The thumb slide of a push screwdriver shifts a leaf spring over two pawls. Heights are from the tool's axis.

- It works under a cover, 21 mm inside and 22 mm outside. The cover's slot is 18.2 x 4.6 mm, with 1.1 mm corners and three scallops 5.7 mm across, 4.6 mm apart.
- It moves 4.6 mm each way from the middle, stops at the slot's ends, and should click into each scallop. The slot must stay closed against dust.
- The window below is 41 mm long and 11.6 wide. The pawls' tops lie at 6.8.
- The leaf, 0.2 mm thick, has two 1.5 mm holes 3 mm apart across the tool. Its top sits at 9.4, and it pushes up with about 4 N.
- For assembly the whole slide must press down under the cover.
- 10,000 a year.

Ridges, crown, click and pegs in one small piece call for die-casting: zinc, nickelled.

The button is 9 x 4.4 mm, so 9.2 mm of slot is left for travel. It stands 1.2 mm proud of the cover, with four grooves for the thumb and 1 degree of draft. More height would grip better, but the button has to sink 1.7 mm to pass under the cover, and there is little room above the pawls.

The plate, 31 x 6.2 mm, covers slot and scallops in every setting and stays inside the window. Its top is crowned to the cover's bore, so it slides without rocking.

A 45 degree cone round the button, 6 mm at its base, rises into the scallops and has to drop about 0.4 mm to leave one. Two 1.4 mm pegs go through the leaf and are staked to 2 mm heads.

Only the leaf holds the button up, so a hard thumb can sink it.

CAD program (FreeCAD, mm):

```python
"""Selector. A ridged button on a plate that is crowned like the cover's bore; z = 0 is the plate's underside."""

import math

import FreeCAD as App
import Part
from FreeCAD import Vector

PLAY = 0.1
COVER_BORE = 21
BUTTON_L = 9
BUTTON_W = 4.4
BUTTON_R = 1
BUTTON_TOP = 12.2
RIDGE_PITCH = 1.8
PLATE_L, PLATE_W, PLATE_Z = 31, 6.2, 9.4  # it closes the slot in every setting, and the window's ends stop it too
NUB_D, NUB_Z, NUB_H = 6, 9.95, 1  # a cone of 45 degrees, which clicks 0.4 deep into each scallop
PEG_D, PEG_PITCH, PEG_HEAD_D, PEG_HEAD_H = 1.4, 3, 2, 0.3
LEAF_T = 0.2
staked = True

height = BUTTON_TOP - PLATE_Z


def rounded_rectangle(length, width, radius, z):
    x, y = length / 2, width / 2
    cx, cy = x - radius, y - radius
    up = Vector(0, 0, 1)
    return Part.Wire([
        Part.makeLine(Vector(x, -cy, z), Vector(x, cy, z)),
        Part.makeCircle(radius, Vector(cx, cy, z), up, 0, 90),
        Part.makeLine(Vector(cx, y, z), Vector(-cx, y, z)),
        Part.makeCircle(radius, Vector(-cx, cy, z), up, 90, 180),
        Part.makeLine(Vector(-x, cy, z), Vector(-x, -cy, z)),
        Part.makeCircle(radius, Vector(-cx, -cy, z), up, 180, 270),
        Part.makeLine(Vector(-cx, -y, z), Vector(cx, -y, z)),
        Part.makeCircle(radius, Vector(cx, -cy, z), up, 270, 360),
    ])


plate_crown = Part.makeCylinder(
    COVER_BORE / 2 - PLAY / 4, 2 * PLATE_L, Vector(PLATE_L, 0, -PLATE_Z), Vector(-1, 0, 0)
)
plate = (
    Part.Face(rounded_rectangle(PLATE_L, PLATE_W, BUTTON_R, 0))
    .extrude(Vector(0, 0, height))
    .common(plate_crown)
)

button_crown = Part.makeCylinder(
    COVER_BORE / 2, 2 * PLATE_L, Vector(PLATE_L, 0, height - COVER_BORE / 2), Vector(-1, 0, 0)
)
blank_height = height + 1  # the crown trims the excess
inset = blank_height * math.tan(math.radians(1))
button = Part.makeLoft(
    [
        rounded_rectangle(BUTTON_L, BUTTON_W, BUTTON_R, 0),
        rounded_rectangle(BUTTON_L - 2 * inset, BUTTON_W - 2 * inset, BUTTON_R - inset, blank_height),
    ],
    True,
    True,
).common(button_crown)

ridges = [
    Part.makeCylinder(
        RIDGE_PITCH / 3,
        2 * BUTTON_W,
        Vector((i - 1.5) * RIDGE_PITCH, -BUTTON_W, height + 0.2),
        Vector(0, 1, 0),
    )
    for i in range(4)
]

nub = Part.makeCone(NUB_D / 2, NUB_D / 2 - NUB_H, NUB_H, Vector(0, 0, NUB_Z - PLATE_Z))

selector = plate.fuse(button).cut(Part.makeCompound(ridges)).fuse(nub).removeSplitter()

# Two pegs are staked over the leaf
peg_points = [(0, -PEG_PITCH / 2), (0, PEG_PITCH / 2)]
peg_length = LEAF_T + (0 if staked else PEG_HEAD_H * (PEG_HEAD_D / PEG_D) ** 2)
selector = selector.multiFuse(
    [Part.makeCylinder(PEG_D / 2, peg_length, Vector(x, y, -peg_length)) for x, y in peg_points]
)
if staked:
    selector = selector.multiFuse(
        [
            Part.makeCylinder(PEG_HEAD_D / 2, PEG_HEAD_H, Vector(x, y, -LEAF_T - PEG_HEAD_H))
            for x, y in peg_points
        ]
    )

result = selector.removeSplitter()
Part.show(result)
```
